A pool robot's scrubbing brush is split in two, and this part carries both inner ends on one fixed 6 mm steel pin, 40 mm long. Taking the brush axis as datum, the wall to fix to is about 47.5 mm behind it, 3.5 mm thick, with holes for 2.9 x 13 mm screws 16.7 mm below and 17.3 mm above the axis; the brush's end faces turn 2.3 mm to each side of the middle, with recesses 13.2 mm wide that reach 5.6 mm from the middle, and its fins, 94 mm across, begin at 4.5 mm. A jammed brush loads the pin with about 33 N, under water with sand; 30,000 are needed a year.

Only 4.6 mm is free between the two turning faces, so the support is a plate 3.5 mm thick, which leaves 0.55 mm on each side. I mould it in acetal, parted along its middle, with a slide for the screw holes.

The pin needs more length than the plate gives. A hub 12 mm across and 10 mm long therefore reaches into the brush's recesses and stops 0.6 mm short of their floors. Its bore is 0.09 mm under the pin, a light press, with chamfered mouths.

Toward the wall the plate is still 46 mm high. There 33 N x 47.5 mm gives 1,570 N mm, or 1.3 MPa, so thickness is set by the gap and not by strength. Two bosses, 7 mm across and 13 mm long, take the screws; they stay 1 mm inside the ends of the fins.

The model, in build123d:

```python
"""Brush support. x runs along the brush, y to the rear, z up; the origin is on the floor under the robot's front axle, which puts the brush axis at y = -35.3, z = 42.7."""

import math
from build123d import *

DRAFT = 1.0
LEAD_IN = 0.5  # chamfer at the mouths of seats
GRIP = 0.09  # light press, on the diameter, that holds the steel pin for fitting; the two brush ends then shut it in
X = Vector(1, 0, 0)
Y = Vector(0, 1, 0)
SIDES = (1, -1)
UPRIGHT = (Align.CENTER, Align.CENTER, Align.MIN)
TAPPING = {2.2: (4.2, 1.8, 1.7, 2.5, 5), 2.9: (5.5, 2.4, 2.3, 3.2, 6.5), 3.5: (6.6, 2.9, 2.8, 3.9, 7.5), 4.2: (8, 3.5, 3.3, 4.6, 9)}
PILOT, CLEAR, BOSS = ({d: row[k] for d, row in TAPPING.items()} for k in (2, 3, 4))
FRONT_R = 73
MODULE = 1.5
TRANSFER_Z = 40
BRUSH_Z = 22
BRUSH_ANGLE, BRUSH_REACH = 220.6, MODULE * (TRANSFER_Z + BRUSH_Z) / 2
BRUSH_AT = (BRUSH_REACH * math.cos(math.radians(BRUSH_ANGLE)), FRONT_R + BRUSH_REACH * math.sin(math.radians(BRUSH_ANGLE)))
SUPPORT_T, SUPPORT_R = 3.5, 26.5
SUPPORT_SCREWS = (26, 60)
SUPPORT_HUB = (12, 10)
PIN_D = 6
FLOOR_Z = 14
SHELF_Z = 129.5
BRUSH_BAY = [(-8.6, SHELF_Z), (-8.2, 95), (11.9, 70), (12.5, FLOOR_Z)]


def lean(height, draft=DRAFT):
    return abs(height) * math.tan(math.radians(draft))


def posts(places, way, d, height, draft=DRAFT, mode=Mode.ADD):
    """Round posts that are d across at their places and narrow along way."""
    with Locations(*[Plane(place, z_dir=way) for place in places]):
        if draft:
            Cone(d / 2, d / 2 - lean(height, draft), height, align=UPRIGHT, mode=mode)
        else:
            Cylinder(d / 2, height, align=UPRIGHT, mode=mode)


def holes(places, way, d, depth, draft=0):
    posts(places, way, d, depth, draft, Mode.SUBTRACT)


def mouths(places, way, d):
    """Lead-in chamfers of holes that start at these places."""
    holes(places, way, d + 2 * LEAD_IN, LEAD_IN + 0.1, 45)


def bay_y(z):
    """The chassis' wall behind the brush."""
    (y0, z0), (y1, z1) = next(pair for pair in zip(BRUSH_BAY, BRUSH_BAY[1:]) if z >= pair[1][1])
    return y0 + (y1 - y0) * (z - z0) / (z1 - z0)


y, z = BRUSH_AT
low, high = SUPPORT_SCREWS
with BuildPart() as support:
    with BuildSketch(Plane.YZ):
        with Locations(BRUSH_AT):
            Circle(SUPPORT_R)
        Polygon((y + 3, z - SUPPORT_R + 1), (bay_y(low - 6) - 0.1, low - 6), (bay_y(high + 6) - 0.1, high + 6), (y + 3, z + SUPPORT_R - 1), align=None)
    extrude(amount=SUPPORT_T / 2, both=True)
    posts([(0, bay_y(h), h) for h in SUPPORT_SCREWS], -Y, BOSS[2.9] + 0.5, 13, 0)
    holes([(0, bay_y(h), h) for h in SUPPORT_SCREWS], -Y, PILOT[2.9], 11.5, 0.5)
    for side in SIDES:
        posts([(0, y, z)], X * side, SUPPORT_HUB[0], SUPPORT_HUB[1] / 2)
        holes([(0, y, z)], X * side, PIN_D - GRIP, SUPPORT_HUB[1] / 2)
        mouths([(side * SUPPORT_HUB[1] / 2, y, z)], -X * side, PIN_D - GRIP)

result = support.part
```
